The plate joins a router's cross guides, behind it, to its vertical guides in front. Datums: mid-width, and the height of the lower cross rail.

Behind are four guide blocks at 200 mm either side, heights 0 and 244, each with four M6 threads on 35 mm square. A shelf with a drive is screwed on behind at height 314, with two gussets above it, 137 mm either side.

In front are two rails 20 mm wide and 730 mm long, 88 mm either side, from height -25 to 705, with M5 screws at 60 mm. Between them sit two ball-screw blocks 110 mm wide, at heights 158 and 680, each held by two M8 screws from behind, 42 mm either side. Rails and blocks must be parallel. A slide passes close in front.

Hood sheets are screwed to its edges, 508 mm apart. On its top edge, at height 710, lies the plate of the ball screw's motor, held by four M8 screws, 38 and 58 mm either side. An M12 sensor sits in a hole through the plate at height 628, 50 mm left of the middle as seen from the front. A circuit board stands behind on four M3 spacers, 55 mm either side, at heights 420 and 470. The cutter, 440 mm below the datum, takes 300 N. The plate is accelerated all day, so keep it light. 60 a year.

Weight and parallel guides lead me to one 20 mm plate of aluminium 6061. It comes to about 16 kg; in steel it would be 46. The thickness also lets the hood's M5 screws go into its edges.

It is 508 mm wide where the cross blocks and hood need it, and 300 mm above, enough for the rails, the gussets and the upper screw block. It is 738 mm high.

Straightness comes from seats 2 mm deep, routed in one set-up. Each rail is pushed against the inner edge of a 24 mm groove. The ball-screw blocks have pockets with 0.3 mm of play, so both are pushed against the same side and line up. The pockets' rounded corners lie beyond the blocks.

The M6 screws to blocks, shelf and gussets go in from the front. Their heads are sunk 7 mm, below the surface, so the slide passes over them. A 300 N cut makes little stress here.

CAD program (build123d, mm):

```python
"""Carriage plate. x points to the rear, y = 0 is mid-width, and z points up; the brief's datum, the lower cross rail, lies at z = 1290."""

import math
from build123d import *

Z_TRAVEL = 350
OVERTRAVEL = 10
BEDDING = 3
Z_BUFFER = (20, 25, 6, 18)
SHEET = 2
GUIDE = {25: dict(w=23, h=22, waist=16.6, screw=6, sink=9, top=40, gap=5.5, wide=48, long=84, steel=58, along=35, across=35, deep=8),
         20: dict(w=20, h=17.5, waist=14.6, screw=5, sink=8.5, top=30, gap=4.6, wide=44, long=77.5, steel=50.5, along=36, across=32, deep=6)}
RAIL_PITCH = 60
RACK_W = 20
PULLEY_L = 28
MOTOR_SHAFT_L = 37
POST_L = 40
PINION_AT = -65
THICK = 20
BLOCK_SINK = 7
BRIDGE_W = 180
BRIDGE_H = 300
BRIDGE_X = 78
BRIDGE_Z = 1262
BRIDGE_FRONT = BRIDGE_X - BRIDGE_W / 2
BRIDGE_TOP = BRIDGE_Z + BRIDGE_H
X_RAIL_Z = (1290, 1534)
X_STRIP = (30, 10)
X_RACK_Z = BRIDGE_TOP + X_STRIP[1] + BEDDING
X_SEAT = BRIDGE_FRONT - X_STRIP[1] - BEDDING
Z_HOME_Y = 50
CARRIAGE_BACK = X_SEAT - GUIDE[25]["top"]
CARRIAGE_FRONT, CARRIAGE_TOP, X_BLOCK_Y = CARRIAGE_BACK - THICK, 2000, 200
SHELF_T = 12
SHELF_W = 150
SHELF_TOP = X_RACK_Z + RACK_W / 2 - PINION_AT - POST_L
SHELF_SCREW_Y = (-205, -170, -45, 45, 170, 205)
HOOD_W = 260
CASE_W = 145
GUSSET_T = 12
GUSSET_Y = CASE_W - SHEET - GUSSET_T / 2
GUSSET_SCREW_Z = (1700, 1830, 1960)
Z_RAIL_L = 730
Z_RAIL_Y = 88
Z_RAIL_Z = 1630
Z_SEAT = 2
Z_GROOVE = 24
Z_DOWN = 265  # the collet nut stops 5 over the table, so that short cutters reach it
Z_UP = Z_TRAVEL + 2 * OVERTRAVEL - Z_DOWN
SEAT_W = 110
SEAT_BOLT_Y = 42
SEAT_PLAY = 0.3
SEAT_RUN = 7
SEAT_Y = (-SEAT_W / 2, SEAT_W / 2 + SEAT_PLAY)  # both blocks are pushed against their seats' near edges; the play lies at the far ones
NUT_HOUSING = 75
HEAD_BLOCK = 34
FOOT_BLOCK = 20
Z_PULLEY_Z = CARRIAGE_TOP + MOTOR_SHAFT_L - PULLEY_L
HEAD_BLOCK_TOP = Z_PULLEY_Z - 22
NUT_Z = HEAD_BLOCK_TOP - HEAD_BLOCK - Z_BUFFER[1] - Z_UP - NUT_HOUSING
FOOT_BLOCK_TOP = NUT_Z - Z_DOWN - Z_BUFFER[1]
Z_HOME = (Z_HOME_Y, NUT_Z + NUT_HOUSING + Z_UP - OVERTRAVEL)
Z_PLATE_Y = (-58, -38, 38, 58)
BOARD_HOLES = (110, 50)
BOARD_Z = 1735
STANDOFF = 10
WING_T = 6
PITCH = {3: 0.5, 4: 0.7, 5: 0.8, 6: 1, 8: 1.25, 10: 1.5, 12: 1.75}
CLEAR = {3: 3.4, 4: 4.5, 5: 5.5, 6: 6.6, 8: 9, 10: 11, 12: 13.5}
COUNTERBORE = {4: 8.5, 5: 9.5, 6: 11, 8: 15, 12: 20}
UP = (0, 0, 1)
REAR = (1, 0, 0)
FRONT = (-1, 0, 0)
FAR = (0, 1, 0)


def spot(point, out=UP, x=None):
    """A place whose z points out of the work."""
    return Location(Plane(point, x or (FAR if abs(out[0]) > 0.9 else Vector(out).cross(Vector(out).cross(Vector(FRONT)))), out))


def spots(points, out=UP):
    return [spot(p, out) for p in points]


def grid(a, b, z=0.0, at=(0, 0)):
    return [(at[0] + i * a / 2, at[1] + j * b / 2, z) for i in (-1, 1) for j in (-1, 1)]


def row(count, pitch):
    return [(k - (count - 1) / 2) * pitch for k in range(count)]


def sunk(places, by):
    return [p * Pos(0, 0, -by) for p in places]


def on(frames, places):
    return [f * p for f in (frames if isinstance(frames, list) else [frames]) for p in places]


def bore(places, d, depth):
    with Locations(*places):
        Cylinder(d / 2, depth, align=(Align.CENTER, Align.CENTER, Align.MAX), mode=Mode.SUBTRACT)


def counterbore(places, screw, sink, depth):
    bore(places, CLEAR[screw], depth)
    bore(places, COUNTERBORE[screw], sink)


def turned(outline):
    """A solid of revolution about z, from (radius, z)."""
    with BuildPart(mode=Mode.PRIVATE) as part:
        with BuildSketch(Plane.XZ):
            Polygon(*outline, align=None)
        revolve(axis=Axis.Z)
    return part.part


def blind_thread(places, d, depth):
    """Tapped to depth, drilled three pitches further."""
    core, end = (d - PITCH[d]) / 2, depth + 3 * PITCH[d]
    hole = turned([(0, 0), (d / 2, 0), (d / 2, -depth), (core, -depth), (core, -end), (0, -end - core * math.tan(math.radians(31)))])
    with Locations(*places):
        add(hole, mode=Mode.SUBTRACT)


def box(x, y, z, mode=Mode.ADD):
    with Locations((min(x), min(y), min(z))):
        Box(abs(x[1] - x[0]), abs(y[1] - y[0]), abs(z[1] - z[0]), align=Align.MIN, mode=mode)


def plate(outline, thick, plane=Plane.XY, corner=0):
    """An outline on a plane, thickened along the plane's normal."""
    with BuildSketch(plane) as face:
        Polygon(*outline, align=None)
        if corner:
            fillet(face.vertices(), corner)
    extrude(face.sketch, amount=thick, dir=plane.z_dir)


def both(half):
    return -half, half


def rail_holes(length):
    return row(int((length - 16) // RAIL_PITCH) + 1, RAIL_PITCH)


def block_holes(size):
    return spots(grid(GUIDE[size]["along"], GUIDE[size]["across"], GUIDE[size]["top"]))


X_BLOCKS = [spot((CARRIAGE_BACK + GUIDE[25]["top"], y, z), FRONT, FAR) for z in X_RAIL_Z for y in both(X_BLOCK_Y)]
Z_RAILS = [spot((CARRIAGE_FRONT + Z_SEAT, y, Z_RAIL_Z), FRONT, UP) for y in both(Z_RAIL_Y)]
SHELF_SCREWS = spots([(CARRIAGE_FRONT, y, SHELF_TOP - SHELF_T / 2) for y in SHELF_SCREW_Y], FRONT)
GUSSET_SCREWS = spots([(CARRIAGE_FRONT, y, z) for y in both(GUSSET_Y) for z in GUSSET_SCREW_Z], FRONT)
BLOCK_SEATS = [(top - high / 2, high + 2 * SEAT_RUN) for top, high in ((HEAD_BLOCK_TOP, HEAD_BLOCK), (FOOT_BLOCK_TOP, FOOT_BLOCK))]  # middle and length; the corners lie beyond the blocks
RAIL_DATUM = Z_RAIL_Y - GUIDE[20]["w"] / 2
SEAT_SCREWS = spots([(CARRIAGE_BACK, y, z) for z, _ in BLOCK_SEATS for y in both(SEAT_BOLT_Y)], REAR)
Z_PLATE_SCREWS = spots([(CARRIAGE_FRONT + THICK / 2, y, CARRIAGE_TOP) for y in Z_PLATE_Y])
BOARD_AT = spot((CARRIAGE_BACK + STANDOFF, 0, BOARD_Z), REAR, FAR)
STANDOFFS = on(BOARD_AT, spots(grid(*BOARD_HOLES, -STANDOFF)))
WING_SCREW_Z = (1335, 1420, 1505)

wide, narrow, shoulder = HOOD_W - WING_T, SHELF_W, SHELF_TOP + 8
half = [(wide, BRIDGE_Z), (wide, shoulder), (narrow, shoulder), (narrow, CARRIAGE_TOP)]
with BuildPart() as part:
    plate(half + [(-y, z) for y, z in half[::-1]], THICK, Plane.YZ.offset(CARRIAGE_FRONT))
    fillet([e for e in part.edges().filter_by(Axis.X) if abs(e.center().Z - shoulder) < 1 and abs(e.center().Y) < wide - 1], 8)
    for side in (-1, 1):
        box((CARRIAGE_FRONT, CARRIAGE_FRONT + Z_SEAT), (side * RAIL_DATUM, side * (RAIL_DATUM + Z_GROOVE)), (BRIDGE_Z, CARRIAGE_TOP), Mode.SUBTRACT)
    with BuildSketch(Plane.YZ.offset(CARRIAGE_FRONT)):
        for z, length in BLOCK_SEATS:
            with Locations((sum(SEAT_Y) / 2, z)):
                RectangleRounded(SEAT_W + SEAT_PLAY, length, SEAT_RUN)
    extrude(amount=Z_SEAT, mode=Mode.SUBTRACT)
    counterbore(sunk(on(X_BLOCKS, block_holes(25)), -THICK) + SHELF_SCREWS + GUSSET_SCREWS, 6, BLOCK_SINK, THICK)
    bore(on(Z_RAILS, spots([(x, 0, 0) for x in rail_holes(Z_RAIL_L)])), 5, THICK)
    bore(SEAT_SCREWS, CLEAR[8], THICK)
    bore([spot((CARRIAGE_BACK, *Z_HOME), REAR)], 12, THICK)
    blind_thread(STANDOFFS, 3, 8)
    blind_thread(Z_PLATE_SCREWS, 8, 15)
    for side in (-1, 1):
        blind_thread(spots([(CARRIAGE_FRONT + THICK / 2, side * wide, z) for z in WING_SCREW_Z], (0, side, 0)), 5, 13)

result = part.part
```
